- Forms the visible recess round a safety scanner behind a robot's nose window and closes off the inside.
- Datum: floor under the wheel axis; y to the tail, nose at y −325.
- Window: 128 × 52 mm, centred at z 124. The shell's outer face is an arc of 600 mm radius at z 150 and leans in by 1° going up; its wall may be 2 to 5 mm thick.
- Scanner, fitted and plugged in first: body 80 mm wide, round in front about y −270, top at z 115. The head is up to 68 mm wide, with its top at z 155. Plugs, 15 mm thick, stand behind at y −217, up to z 140.
- Frame: four M4 threaded pillars face forward at y −226.5, x ±59, z 107 and 121.
- A flat lid closes the top, held by small screws at x ±70, y −282.
- Dust and light knocks only.
- 200 a year.

Walls, a stepped plinth and screw lugs in one hollow piece would need a costly mould. At 200 a year I print it upright in black ASA, with 3 mm walls. The rear wall's lower edge crosses the plinth's opening, 81 mm wide and 22 mm above the bed, and needs support there.

The scanner is already wired when this part goes on, so the bezel has to drop over it. The plinth has an 81 mm opening, half a millimetre wider than the body on each side, and is open at the back. Above the body, a rear wall screens the plugs from view.

The recess is 130 mm wide, 1 mm more than the window on each side, so its walls stay out of sight. Its front edge follows an arc of 594.5 mm radius. That leaves at least 0.3 mm even where the shell comes out 5 mm thick.

A lug on each side of the plinth takes two long M4 screws, driven from the open front. Two 9 mm bosses with 2.2 mm pilot holes take the lid's self-tapping screws.

The model, in build123d:

```python
"""Scanner bezel. The well behind the nose window. It drops over the plugged scanner and is screwed to the frame's four pillars; its stepped plinth is open at the back."""

from build123d import *

LOW = (Align.CENTER, Align.CENTER, Align.MIN)
SIDES = (1, -1)
CLEAR = {3: 3.4, 4: 4.5, 5: 5.5, 6: 6.6, 8: 9}  # clearance holes
LENGTH = 650
END_R = 600
ROOF_Z = 275
SKIN = 3
WINDOW_W = 128
SCANNER_Y = -270
PLINTH_Z = 115
SCANNER_TOP = 155
PLINTH_W, PLINTH_Y, PLINTH_R, LEDGE, LEDGE_Z = 104, -314, 150, 5, 102
SCANNER_W = 80
PILLAR_L = 30
WELL_WALL, WELL_FLOOR, WELL_GAP, WELL_PLAY = 3, 94, 2.5, 0.5
BEZEL_SCREWS, BEZEL_LUG_L, BEZEL_LUG_TOP = [(s * 59, z) for s in SIDES for z in (107, 121)], 34, 128  # two heads stand in the well, on a lug at each side of the plinth
WELL_W, WELL_TOP = WINDOW_W + 2, SCANNER_TOP + 4
BOSS_D, BOSS_PILOT, BOSS_DEEP, BOSSES = 9, 2.2, 9, [(s * 70, -282) for s in SIDES]
CASTOR_Y = 230
ROCKER_W = 64
CRADLE_PLAY = 0.5
BUSH_T = 1
END_Y = END_R - LENGTH / 2  # centre of the nose's arc


def scanner_outline(play, tail):
    """The scanner's body from above: round in front, and square behind."""
    with BuildSketch(mode=Mode.PRIVATE) as outline:
        Circle(SCANNER_W / 2 + play)
        Rectangle(SCANNER_W + 2 * play, tail, align=(Align.CENTER, Align.MIN))
    return outline.sketch.face()


CRADLE_HALF = ROCKER_W / 2 + BUSH_T + CRADLE_PLAY  # this and the next two lines give the front ends of the frame's pillars, y -226.5
NOSE_RIB_Y = CRADLE_HALF - CASTOR_Y
WELL_BACK = NOSE_RIB_Y - PILLAR_L

floor, front = WELL_FLOOR, -LENGTH / 2
with BuildPart() as bezel:
    with Locations((0, WELL_BACK, floor)):
        Box(WELL_W + 2 * WELL_WALL, WELL_BACK - front, WELL_TOP - floor, align=(Align.CENTER, Align.MAX, Align.MIN))
    with Locations(*[(x, y, floor) for x, y in BOSSES]):
        Cylinder(BOSS_D / 2, WELL_TOP - floor, align=LOW)
    with Locations(*[(x, y, WELL_TOP) for x, y in BOSSES]):
        Hole(BOSS_PILOT / 2, BOSS_DEEP)
    with Locations((0, WELL_BACK - WELL_WALL, floor + WELL_WALL)):
        Box(WELL_W, WELL_BACK - front, WELL_TOP - floor, align=(Align.CENTER, Align.MAX, Align.MIN), mode=Mode.SUBTRACT)
    for out, top in ((0, PLINTH_Z), (LEDGE, LEDGE_Z)):
        with BuildSketch(Plane.XY.offset(floor)):
            with Locations((0, WELL_BACK)):
                Rectangle(PLINTH_W + 2 * out, WELL_BACK - front, align=(Align.CENTER, Align.MAX))
            with Locations((0, PLINTH_Y + PLINTH_R)):
                Circle(PLINTH_R + out, mode=Mode.INTERSECT)
        extrude(amount=top - floor)
    with Locations(*[(s * (WELL_W + PLINTH_W) / 4, WELL_BACK, floor) for s in SIDES]):
        Box((WELL_W - PLINTH_W) / 2, BEZEL_LUG_L, BEZEL_LUG_TOP - floor, align=(Align.CENTER, Align.MAX, Align.MIN))
    with Locations((0, END_Y, 0)):
        Cylinder(END_R - SKIN - WELL_GAP, ROOF_Z, align=LOW, mode=Mode.INTERSECT)
    with Locations(Plane.XZ.offset(BEZEL_LUG_L - WELL_BACK)), Locations(*BEZEL_SCREWS):
        Hole(CLEAR[4] / 2, BEZEL_LUG_L)
    extrude(Pos(0, SCANNER_Y) * scanner_outline(WELL_PLAY, SCANNER_W), PLINTH_Z + 2 * WELL_PLAY, dir=(0, 0, 1), mode=Mode.SUBTRACT)

result = bezel.part
```
